This frame joins the four arms, tank and electronics of a spraying drone, between two 2 mm metal plates that lie 45 mm apart. Measured from the rotor centre, with x to the left and y aft, the 56 mm wide arm roots cross its edge at (±168, −225) and (±150, 178), pointing 40.5° ahead and 43° aft of abeam; each is held by four 10 mm metal sleeves that run from plate to plate. The landing gear and the nose, which carries the pumps, hang from the lower plate by screws into some of those sleeves and into 14 more posts, 10 mm thick in the floor; eight screws, whose heads stand in holes of the floor, hold the battery cage and the nose's two plates. A sump 184 mm wide hangs through from y = −195 to −31, a 124 × 84 mm power board sits at y = 208 and a 72 × 46 × 19 mm controller at y = −230. Each arm lifts with 265 N; the plates take the bending, the frame the shear between them. Pesticide mist and wash water must stay off the electronics. 600 are needed a year.

The plates carry the bending, so the frame can be plastic, and one moulding can hold the walls, bays and bosses that sheet would need many pieces for. PA6-GF30 is stiff enough for a web, and 600 a year keeps a mould in use. It is an open tub with a 3 mm floor and rim and 1° of draft outside. A walled well surrounds the sump, and the floor leaves it 2.5 mm ahead and aside; a 36 mm floor strip behind it ties the two sides together. Walls of 2.4 mm close off one bay for the controller and one for the power board. They stop 2 mm below the upper plate to leave room for a seal. The floor has 11.5 mm holes round the 10 mm sleeves and posts, so their screws clamp metal only. Triangular windows in each side leave diagonal bars for the shear; they need two slides in the mould. Six holes in the rim's tail are drilled afterwards.

The part in CadQuery (millimetres):

```python
"""Frame. X points left and Y aft from the rotor centre; Z = 0 is the ground, and the floor's underside lies at Z = 281."""

from math import asin, cos, degrees, radians, sin, sqrt, tan
import cadquery as cq

WHEELBASE = 1575
ARM_Z = 305
FRONT, REAR = -1, 1
CORNERS = [(1, FRONT), (-1, FRONT), (1, REAR), (-1, REAR)]  # side and end of arms 1 to 4
ARM_SWEEP = {FRONT: 40.5, REAR: 43}  # degrees from abeam
ARM_REACH = {FRONT: 310, REAR: 355}  # joint face to motor
CLEAR = {3: 3.4, 4: 4.5, 5: 5.5, 6: 6.6}
FRAME_Z, FRAME_H, WALL, DECK_T, DRAFT = 281, 45, 3, 2, 1
FLOOR_Z, DECK_Z, BELLY_Z = FRAME_Z + WALL, FRAME_Z + FRAME_H, FRAME_Z - DECK_T  # deck and belly plate take the arms' moments; the moulding between them is the web
NOSE_Y, NOSE_R, TAIL_Y, TAIL_X, TAIL_R, WAIST_X, WAIST_Y, SHOULDER = -312, 45, 262, 108, 25, 146, 108, 36
WELL_X, WELL_FRONT, WELL_REAR, WELL_R, RIB = 98, -201, 102, 24, 2.4
BRIDGE, SUMP_PLAY = (-30, 6), 2.5  # floor strip that the sump backs onto, and its room ahead and aside
TRUSS_Y, TRUSS_Z, TRUSS_BAR = (-98, 76), (6, 39), 5
RIB_H = 9
TANK_SCREW = (132, -110)
GUIDE_BOSS_D = 12
FLOOR_RIBS = [((100, y), (144, y)) for y in (TANK_SCREW[1], -10, 82)] + [((39, -310), (39, -264)), ((0, 104), (0, 160)), ((50, 104), (50, 160))]
DECK_SCREWS = [(58, -305.5), (103, -60), (103, 50), (82, 255)]
INSERT_HOLE, SPRUE, SPRUE_D = (5, 10), (0, sum(BRIDGE) / 2), 4
BOSS_D, BOARD_BOSS_D, BOARD_BOSS_H = 10, 8, 6
HOSE_HOLE, HOSE_HOLE_D = (120, -140), 28
NOSE_HOLE, REAR_HOLE, LEAD_HOLE_D = (86, -216), (127, -30), 16  # cable ways in the floor, outside the bays
DRAIN, DRAIN_D = (96, 245), 6
FLOOR_CLEAR = {4: 9, 5: 11.5}
WAY_COLLAR = 1.5  # a collar of the moulding lines the belly plate's hole for each hose and lead
BAY_X, BAYS = 68, {FRONT: (-264, WELL_FRONT - RIB / 2), REAR: (WELL_REAR + RIB / 2, TAIL_Y - 2.5 - RIB / 2)}  # the middle lines of their walls
BAY_GASKET_W = 5
BAY_TOP = DECK_Z - 2
BAY_VENTS = [(50, -250), (25, 130)]
BAY_VENT_D = 6
LEAD_D, ARM_LEAD_D, MAIN_LEAD_D, PLUG_HOLE = 3, 6, 8, 9  # a thin lead's plug passes this hole
NOSE_COLUMNS, LEAD_ROWS = [-214 - 6.5 * k for k in range(4)], (313.5, 319.5)
TAIL_COLUMNS, TAIL_LEAD_Y, TAIL_ROWS, MAIN_COLUMNS, MAIN_ROW = (116, 126), 135, {REAR: 297.5, FRONT: 308}, (240, 224), 306
GROMMET_WEB = 3
NOSE_GROMMET = [(y, z, LEAD_D) for y in NOSE_COLUMNS for z in LEAD_ROWS]  # each hole as (y, z, diameter)
TAIL_GROMMET = [(y, z, ARM_LEAD_D) for y in TAIL_COLUMNS for z in TAIL_ROWS.values()] + [(TAIL_LEAD_Y, z, LEAD_D) for z in (TAIL_ROWS[REAR], LEAD_ROWS[1])]
MAIN_GROMMET = [(y, MAIN_ROW, MAIN_LEAD_D) for y in MAIN_COLUMNS]
ROOT_FACE = 201
ROOT_W = 56
ROOT_H, NOTCH_W, NOTCH_DRAFT = FRAME_H - WALL, ROOT_W - 0.4, 3  # the root's drafted foot lies in a notch of the rim
ROOT_BOLTS = [(x, -ROOT_FACE - back) for x in (-19.5, 19.5) for back in (10, 37)]
LEG_LEAN = 34
LEG_RAKE = 43
SKID_X = 285
SKID_Z = 15
LEG_TOP_Y = {FRONT: -258, REAR: 196}
CAGE_POSTS = [(93, -8), (93, 232)]
NOSE_POST, PLATE_BOLT, STAY_BOLT = (26, -290), (26, -271), (52, -271)  # two posts tie the feet of the nose's two plates to the upper plate
AERIAL_Y = 90
AERIAL_Z = 313
MAST_BACK = 20
MAST_Z = 308
MAST_BOLT_Z = 11
MAST_LEAD = 16
BOARD_Y = 208
BOARD_SCREW = (56, 36)
BUSH_BACK, BUSH_HOLE = (39, 22), 14  # the main leads leave by the rim, clear of the battery's way out; their lugs pass these holes
BOARD_Z = FLOOR_Z + BOARD_BOSS_H
SUMP_X = 92
SUMP_Y = (-195, -31)
SUMP_R = 16
X, Y, Z = cq.Vector(1, 0, 0), cq.Vector(0, 1, 0), cq.Vector(0, 0, 1)


def both(points):
    """Points of the left side, and their twins on the right."""
    return [(side * x, *rest) for x, *rest in points for side in (1, -1)]


def tip_plane(side, end):
    out = cq.Vector(side * cos(radians(ARM_SWEEP[end])), end * sin(radians(ARM_SWEEP[end])), 0)
    return cq.Plane((side * WHEELBASE / sqrt(8), end * WHEELBASE / sqrt(8), ARM_Z), xDir=out, normal=Z)


def joint_plane(side, end):
    tip = tip_plane(side, end)
    return cq.Plane(tip.origin - tip.xDir * ARM_REACH[end], xDir=tip.yDir * (-side * end), normal=tip.xDir)


def in_plan(side, end, x, z):
    """Where a point of a joint's own X and Z lies, seen from above."""
    point = joint_plane(side, end).toWorldCoords((x, 0, z))
    return point.x, point.y


LEG_DROP = (BELLY_Z - SKID_Z) / cos(radians(LEG_LEAN))
LEG_DIP = degrees(asin(cos(radians(LEG_LEAN)) * cos(radians(LEG_RAKE))))


def leg_plane(side, end):
    """The plane in which a leg is bent: X away from the skid's middle, Y up its slope."""
    slope = cq.Vector(-side * sin(radians(LEG_LEAN)), 0, cos(radians(LEG_LEAN)))
    return cq.Plane(cq.Vector(side * SKID_X, LEG_TOP_Y[end], SKID_Z) + slope * LEG_DROP, xDir=Y * end, normal=(Y * end).cross(slope))


def socket_plane(side, end):
    leg = leg_plane(side, end)
    down = leg.xDir * sin(radians(LEG_RAKE)) - leg.yDir * cos(radians(LEG_RAKE))
    return cq.Plane(leg.origin, xDir=Z.cross(down), normal=down)


LEG_SEAT_PLANE = cq.Plane((0, 0, 0), xDir=X, normal=(0, cos(radians(LEG_DIP)), -sin(radians(LEG_DIP))))  # the flange's top, in the socket
_SHARED = [LEG_SEAT_PLANE.toLocalCoords(socket_plane(1, REAR).toLocalCoords(cq.Vector(*in_plan(1, REAR, x, z), BELLY_Z))) for x, z in ROOT_BOLTS if x < 0]
LEG_BOLTS = both([(abs(p.x), p.y) for p in _SHARED])  # a rear socket shares two bolts with the arm root over it


def leg_bolts(side, end):
    """The socket's screws that are not root bolts, seen from above."""
    points = [socket_plane(side, end).toWorldCoords(LEG_SEAT_PLANE.toWorldCoords((x, y, 0)).toTuple()) for x, y in LEG_BOLTS]
    taken = [cq.Vector(*in_plan(side, end, x, z), BELLY_Z) for x, z in ROOT_BOLTS]
    return [(p.x, p.y) for p in points if min((p - q).Length for q in taken) > 1]


TAIL_SIDE = (cq.Vector(TAIL_X, TAIL_Y) - cq.Vector(*in_plan(1, REAR, -SHOULDER, -ROOT_FACE))).normalized()


def on_rim(point, out, z):
    """A plane on the frame's drafted rim, with X pointing out of it."""
    lean = tan(radians(DRAFT))
    return cq.Plane(cq.Vector(point) + Z * z - out * ((DECK_Z - z) * lean), xDir=out - Z * lean, normal=Z + out * lean)


MAST = on_rim(cq.Vector(in_plan(1, REAR, -SHOULDER, -ROOT_FACE)) + TAIL_SIDE * MAST_BACK, TAIL_SIDE.cross(Z), MAST_Z)
MIRROR_TAIL = cq.Vector(-TAIL_SIDE.x, TAIL_SIDE.y)
BUSHES = [on_rim(cq.Vector(in_plan(-1, REAR, -SHOULDER, -ROOT_FACE)) + MIRROR_TAIL * back, Z.cross(MIRROR_TAIL), MAIN_ROW) for back in BUSH_BACK]
TAIL = on_rim((0, TAIL_Y), Y, ARM_Z)


def outline(points, radius=0, plane=cq.Plane.XY()):
    """A closed wire through the points, with one corner radius or one for each corner."""
    corners = [plane.toWorldCoords(point) for point in points]
    face = cq.Face.makeFromWires(cq.Wire.makePolygon(corners, close=True))
    for corner, r in zip(corners, radius if isinstance(radius, list) else [radius] * len(points)):
        if r:
            face = face.fillet2D(r, [min(face.Vertices(), key=lambda v: (v.Center() - corner).Length)])
    return face.outerWire()


def prism(wire, way, draft=0):
    """A solid from a wire along a vector, narrower at its far end if it has a draft."""
    if not draft:
        return cq.Solid.extrudeLinear(wire, [], way)
    far = wire.offset2D(-way.Length * tan(radians(draft)), "intersection")[0].translate(way)
    return cq.Solid.makeLoft([wire, far], True)


def group(solids):
    return cq.Workplane().newObject(solids)


def peg(at, way, d, length, draft=0):
    """A round boss or hole along a direction from a point or from each of a list of points."""
    points = [cq.Vector(point) for point in (at if isinstance(at, list) else [at])]
    if draft:
        return group([cq.Solid.makeCone(d / 2, d / 2 - length * tan(radians(draft)), length, p, way) for p in points])
    return group([cq.Solid.makeCylinder(d / 2, length, p, way) for p in points])


def level(points, z):
    return [(x, y, z) for x, y in points]


def level_plane(z):
    return cq.Plane.named("XY", (0, 0, z))


def block(x, y, z, radius=0, draft=0):
    """A block between two values on each axis, with its upright edges rounded."""
    corners = [(min(x), min(y)), (max(x), min(y)), (max(x), max(y)), (min(x), max(y))]
    return prism(outline(corners, radius, level_plane(z[0])), Z * (z[1] - z[0]), draft)


def across(width):
    return -width / 2, width / 2


def frame_outline(inset=0):
    nose, ahead = cq.Vector(*in_plan(1, FRONT, 0, -ROOT_FACE)), joint_plane(1, FRONT).xDir
    half = [((nose + ahead * ((NOSE_Y - nose.y) / ahead.y)).x, NOSE_Y), in_plan(1, FRONT, SHOULDER, -ROOT_FACE), (WAIST_X, -WAIST_Y), (WAIST_X, WAIST_Y),
            in_plan(1, REAR, SHOULDER, -ROOT_FACE), in_plan(1, REAR, -SHOULDER, -ROOT_FACE), (TAIL_X, TAIL_Y)]
    radii = [NOSE_R, 6, 12, 12, 6, 6, TAIL_R]
    wire = outline(half + [(-x, y) for x, y in half[::-1]], radii + radii[::-1])
    return wire.offset2D(-inset)[0] if inset else wire


def frame_tub(inset):
    """The frame's outer form, or with an inset the room in it."""
    return prism(frame_outline(inset).translate(Z * DECK_Z), Z * (inset - FRAME_H), DRAFT)


def truss_windows():
    (y0, y1), (z0, z1) = TRUSS_Y, (FRAME_Z + z for z in TRUSS_Z)
    ym, zm, slope = (y0 + y1) / 2, (z0 + z1) / 2, (z1 - z0) / (y1 - y0)
    dz = TRUSS_BAR / 2 * sqrt(1 + slope ** 2)
    dy = dz / slope
    return [[(y0 + dy, z0), (y1 - dy, z0), (ym, zm - dz)], [(y1 - dy, z1), (y0 + dy, z1), (ym, zm + dz)],
            [(y0, z1 - dz), (y0, z0 + dz), (ym - dy, zm)], [(y1, z0 + dz), (y1, z1 - dz), (ym + dy, zm)]]


GUIDE_X, GUIDE_Y, GUIDE_R = SUMP_X + SUMP_PLAY, SUMP_Y[0] - SUMP_PLAY, SUMP_R + SUMP_PLAY
ROOT_BOLT_PLACES = [in_plan(*corner, x, z) for corner in CORNERS for x, z in ROOT_BOLTS]
POST_PLACES, PLATE_BOLTS = [p for corner in CORNERS for p in leg_bolts(*corner)] + both([NOSE_POST]), both([PLATE_BOLT, STAY_BOLT])
FLOOR_OPENINGS = (GUIDE_Y, BRIDGE[0]), (BRIDGE[1], WELL_REAR - 2)
FLOOR_WAYS = [(both([HOSE_HOLE]), HOSE_HOLE_D), (both([NOSE_HOLE]) + [REAR_HOLE], LEAD_HOLE_D)]
BOARD_SCREWS = both([(BOARD_SCREW[0], way * BOARD_SCREW[1]) for way in (-1, 1)])
MAST_BOLTS, MAST_HOLE = [MAST.origin + MAST.zDir * z for z in across(2 * MAST_BOLT_Z)], MAST.origin + TAIL_SIDE * MAST_LEAD - MAST.zDir * MAST_BOLT_Z
RIM_HOLES = [*[(bolt, -MAST.xDir, 4.2) for bolt in MAST_BOLTS], (MAST_HOLE, -MAST.xDir, PLUG_HOLE), (TAIL.origin, -TAIL.xDir, PLUG_HOLE)]  # the mast's foot, its lead, the status lamp's lead
RIM_HOLES += [(bush.origin, -bush.xDir, BUSH_HOLE) for bush in BUSHES]  # round, without the bushings' two flats


def root_notches():
    notch = [(way * NOTCH_W / 2, z - ROOT_FACE) for way, z in ((-1, -6), (1, -6), (1, 4), (-1, 4))]
    return [outline([in_plan(*corner, *p) for p in notch], plane=level_plane(FLOOR_Z)) for corner in CORNERS]


def bay_outline(end, grow):
    (y0, y1), x = BAYS[end], BAY_X + grow
    return [(-x, y0 - grow), (x, y0 - grow), (x, y1 + grow), (-x, y1 + grow)]


def bay_rebates():
    return [outline(bay_outline(end, BAY_GASKET_W / 2), 1, level_plane(BAY_TOP)) for end in BAYS]


def grommet_notch(holes):
    """Both ends and the floor of the notch round a grommet's holes."""
    return min(y - d / 2 for y, _, d in holes) - GROMMET_WEB, max(y + d / 2 for y, _, d in holes) + GROMMET_WEB, min(z - d / 2 for _, z, d in holes) - GROMMET_WEB


def frame_moulding():
    ribs = sorted({((side * a[0], a[1]), (side * b[0], b[1])) for a, b in FLOOR_RIBS for side in (1, -1)})
    frame = (
        cq.Workplane(obj=frame_tub(0))
        .cut(frame_tub(WALL))
        .union(block(across(2 * (WELL_X + RIB)), (WELL_FRONT - RIB, WELL_REAR + RIB), (DECK_Z, FLOOR_Z), WELL_R + RIB, draft=-0.6))
        .cut(block(across(2 * WELL_X), (WELL_FRONT, WELL_REAR), (DECK_Z, FLOOR_Z), WELL_R, draft=0.6))
    )
    for y in FLOOR_OPENINGS:
        frame = frame.cut(block(across(2 * GUIDE_X), y, (FRAME_Z, FLOOR_Z), GUIDE_R))
    for (x0, y0), (x1, y1) in ribs:
        rib = cq.Workplane("XY", origin=((x0 + x1) / 2, (y0 + y1) / 2, FLOOR_Z)).rect(abs(x1 - x0) or 2, abs(y1 - y0) or 2)
        frame = frame.union(rib.extrude(RIB_H, taper=DRAFT))
    frame = frame.cut(group([prism(notch, Z * ROOT_H, -NOTCH_DRAFT) for notch in root_notches()]))
    for end, span in BAYS.items():  # the well's wall closes each bay's inner end
        far = span[end == REAR]
        frame = frame.union(block(across(2 * BAY_X + RIB), (far - RIB / 2, far + RIB / 2), (BAY_TOP, FLOOR_Z), draft=-0.6))
        for side in (1, -1):
            frame = frame.union(block((side * BAY_X - RIB / 2, side * BAY_X + RIB / 2), span, (BAY_TOP, FLOOR_Z), draft=-0.6))
    frame = frame.cut(group([prism(rebate, Z * (DECK_Z - BAY_TOP)) for rebate in bay_rebates()]))
    for holes, sides in ((NOSE_GROMMET, (1, -1)), (TAIL_GROMMET, (1, -1)), (MAIN_GROMMET, (-1,))):
        y0, y1, low = grommet_notch(holes)
        for side in sides:
            frame = frame.cut(block((side * (BAY_X - RIB), side * (BAY_X + RIB)), (y0, y1), (BAY_TOP, low), draft=0.6))
    frame = (
        frame.union(peg(level(both([TANK_SCREW]), FLOOR_Z), Z, GUIDE_BOSS_D + 0.8, ROOT_H, draft=0.6))
        .cut(peg(level(both([TANK_SCREW]), FRAME_Z), Z, CLEAR[6] + 0.8, FRAME_H, draft=0.55))
        .union(peg(level(both(DECK_SCREWS), FLOOR_Z), Z, BOSS_D + 0.8, ROOT_H, draft=0.6))  # cored right through, with an insert at each end
    )
    for x, y in both(DECK_SCREWS):  # each is tied to the wall beside it
        to_wall = ((x, x / abs(x) * (WELL_X + 1)), (y - 4, y + 4)) if WELL_FRONT < y < WELL_REAR else ((x - 4, x + 4), (y, NOSE_Y + 2 if y < 0 else TAIL_Y - 2))
        frame = frame.union(block(*to_wall, (FLOOR_Z, DECK_Z), draft=0.55))
    frame = frame.cut(peg(level(both(DECK_SCREWS), FRAME_Z), Z, INSERT_HOLE[0], FRAME_H, draft=0.6))
    for z, way in ((DECK_Z, -Z), (FRAME_Z, Z)):
        frame = frame.cut(peg(level(both(DECK_SCREWS), z), way, *INSERT_HOLE))
    frame = frame.union(peg((*SPRUE, FRAME_Z), -Z, SPRUE_D, DECK_T, draft=3))  # the sprue's stump
    for places, d in FLOOR_WAYS:
        frame = frame.union(peg(level(places, FRAME_Z), -Z, d + 2 * WAY_COLLAR, DECK_T))
        frame = frame.cut(peg(level(places, FLOOR_Z), -Z, d, WALL + DECK_T, draft=1))
    frame = frame.union(peg([(x, BOARD_Y + y, FLOOR_Z) for x, y in BOARD_SCREWS], Z, BOARD_BOSS_D + 0.4, BOARD_BOSS_H, draft=2))
    frame = frame.cut(peg([(x, BOARD_Y + y, BOARD_Z) for x, y in BOARD_SCREWS], -Z, 4, 7))
    for side in (1, -1):
        wall = cq.Plane.named("YZ", (side * (WAIST_X - WALL - 1), 0, 0))
        frame = frame.cut(group([prism(outline(window, 1, wall), X * (side * (WALL + 2)), -DRAFT) for window in truss_windows()]))
        frame = frame.cut(peg((side * (WAIST_X - WALL - 1), AERIAL_Y, AERIAL_Z), X * side, 6.5, WALL + 2))
    for places, d in ((ROOT_BOLT_PLACES + POST_PLACES + both(CAGE_POSTS), FLOOR_CLEAR[5]), (PLATE_BOLTS, FLOOR_CLEAR[4]), (both([DRAIN]), DRAIN_D), (BAY_VENTS, BAY_VENT_D)):
        frame = frame.cut(peg(level(places, FRAME_Z), Z, d, WALL))
    return frame


frame = frame_moulding()
for at, way, d in RIM_HOLES:
    frame = frame.cut(peg(at - way, way, d, WALL + 3))

result = frame
```
